Each small demonstration motor has two of these, one at each end of its rotor. They face each other 33 mm apart, carry the shaft's bearings and locate three coils.

Datum: the shaft's axis and the plate's inner face; angles from horizontal.
- Bearing: 10 mm outside, 4 long, with a flange 11.5 x 1 that lies on the inner face.
- Three spacers at 23 mm radius, at 90, 210 and 330 degrees: spigots 3.95 across and 3.5 long, hexagon shoulders 6 across flats. Screws clamp each with 120 N through a thicker plate outside.
- Three coil seats at 30, 150 and 270 degrees: tabs 12 wide, 3.6 long and up to 4.2 thick, their inner faces 17 mm from the axis.
- Loads: 40 N sideways at the bearing; 10 N outward at each tab.
- The two bearings must line up.
- Clear to look through; 2,000 a year.

Alignment decides how this plate is made. A laser alone won't place bearings well enough, so the 4 mm clear acrylic is laser cut with the bearing seat and spigot holes undersize, and all four are reamed in one jig. The seat comes to 10.03 mm, for a bonded bearing, and the spigot holes to 4 mm.

At 4 mm the plate is thicker than the spigots are long, even when the sheet is 5% thin. The screws therefore clamp the plate and not the spigot ends.

The slots are 4.4 x 12.2 mm, so the thickest tab still enters. A disc of 24 mm radius leaves 2.6 mm of acrylic outside the middle of each slot and about 1.7 at its corners, enough for 10 N. The spigot holes reach 25 mm from the axis and would break through that rim, so each gets a lobe of 3.5 mm radius, blended in.

The model, in CadQuery:

```python
"""Bearing plate."""

import math

import cadquery as cq

thin = 4
thin_slot = thin + 0.4
plate_r = 24
lobe_r = 3.5
spacer_r = 23
bearing_d = 10
bearing_play = 0.03
spigot_hole = 4
seat_r = 17
seat_tab = 12
seat_play = 0.2


def head(thickness):
    """A disc with a lobe for each frame screw."""
    lobes = cq.Workplane("XY").polarArray(spacer_r, 90, 360, 3).circle(lobe_r).extrude(thickness)
    return (
        cq.Workplane("XY")
        .circle(plate_r)
        .extrude(thickness)
        .union(lobes)
        .edges("|Z")
        .filter(
            lambda e: abs(math.hypot(e.Center().x, e.Center().y) - plate_r) < 0.01
            and abs(e.Center().y) > 1
        )
        .fillet(4)
    )


plate = (
    head(thin)
    .faces(">Z")
    .workplane(origin=(0, 0, 0))
    .hole(bearing_d + bearing_play)
    .polarArray(seat_r + thin_slot / 2, 30, 360, 3)
    .rect(thin_slot, seat_tab + seat_play)
    .cutThruAll()
    .polarArray(spacer_r, 90, 360, 3)
    .hole(spigot_hole)
)

result = plate
```
